- Side plate of a fork on which a pane's carrier pitches. Datum: the 25 mm pitch pin's axis.
- Joined to level plates 64 mm above and below the axis; these end 35 mm ahead of it.
- A level 12 mm tie is welded between the two sides, 35 to 47 mm above the axis; it starts 105 mm behind the axis and runs rearward.
- The carrier's cheek moves 1 mm outside this plate. Its cross web is 100 mm ahead.
- A 16 mm lock pin in the carrier, 100 mm behind the axis, must hold it level and at 28° up and down.
- A 16 mm dowel in the carrier, 55 mm behind the axis, must be stopped at those outer positions.
- 1000 kg acts 389 mm ahead: 3.8 kN m, shared by two sides.
- Rain; quantity 120 a year.

Each lock hole takes 3.8 kN m / 0.1 m / 2 = 19 kN. In 15 mm plate a 16 mm pin then bears with 80 MPa, so S355 has ample reserve and the plate needs no bushes.

Three lock holes lie on the 100 mm radius at 28° steps. The outer two keep 9 mm of steel to the plate's edges, which the level plates back up. A curved slot on the 55 mm radius lets the dowel swing 28° each way and stops it there, so the operator finds the outer holes without looking.

The plate is 128 mm high and ends behind in an arc of 142 mm radius. Laser cutting gives outline and slot; the pin holes are reamed after welding so that both sides line up.

The part in build123d (millimetres):

```python
"""Fork side."""

from math import cos, radians, sin, tan
from build123d import *

SLIP = 0.3  # goes onto the slot's width, so that the dowel slides freely
PIN_D = 25
PITCH_STOP_R = 55
HEAD_STOP_D = 16
FORK_H = 128
FORK_T = 15
FORK_FRONT = -465
PITCH_X, PITCH_LOCK_R, PITCH_STEP, PITCH_LOCK_D = -430, 100, 28, 16


def outline(*corners):
    """A face through corners (x, y) or (x, y, radius)."""
    points, ends = [Vector(c[0], c[1]) for c in corners], []
    for i, (corner, p) in enumerate(zip(corners, points)):
        back, on = (points[i - 1] - p).normalized(), (points[(i + 1) % len(points)] - p).normalized()
        half, r = radians(back.get_angle(on)) / 2, corner[2] if len(corner) > 2 else 0
        ends.append((p + back * (r / tan(half)), p + (back + on).normalized() * (r / sin(half) - r), p + on * (r / tan(half))) if r else (p,))
    edges = [Edge.make_three_point_arc(*e) for e in ends if len(e) > 1]
    edges += [Edge.make_line(a[-1], b[0]) for a, b in zip(ends, ends[1:] + ends) if (a[-1] - b[0]).length > 1e-6]
    face = Face(Wire.combine(edges)[0])
    return face if face.normal_at().Z > 0 else -face


def holes(d, *points):
    """Round holes in the sketch."""
    with Locations(*points):
        Circle(d / 2, mode=Mode.SUBTRACT)


def ring(d, count, start=0):
    """Points evenly round a circle."""
    return [(d / 2 * cos(radians(start + 360 * i / count)), d / 2 * sin(radians(start + 360 * i / count))) for i in range(count)]


def arc_slot(r, start, sweep, d):
    """A slot in which a stop dowel swings about the origin."""
    with BuildSketch() as slot:
        with BuildLine(mode=Mode.PRIVATE) as swing:
            CenterArc((0, 0), r, start, sweep)
        SlotArc(swing.wire(), d + SLIP)
    return slot.sketch


with BuildPart() as part:
    with BuildSketch():
        Circle(PITCH_LOCK_R + 42)
        add(outline(*[(x, s * FORK_H / 2) for x, s in ((FORK_FRONT - PITCH_X, -1), (150, -1), (150, 1), (FORK_FRONT - PITCH_X, 1))]), mode=Mode.INTERSECT)
        holes(PIN_D, (0, 0))
        holes(PITCH_LOCK_D, *[ring(2 * PITCH_LOCK_R, 1, k * PITCH_STEP)[0] for k in (-1, 0, 1)])
        add(arc_slot(PITCH_STOP_R, -PITCH_STEP, 2 * PITCH_STEP, HEAD_STOP_D), mode=Mode.SUBTRACT)
    extrude(amount=FORK_T)

result = part.part
```
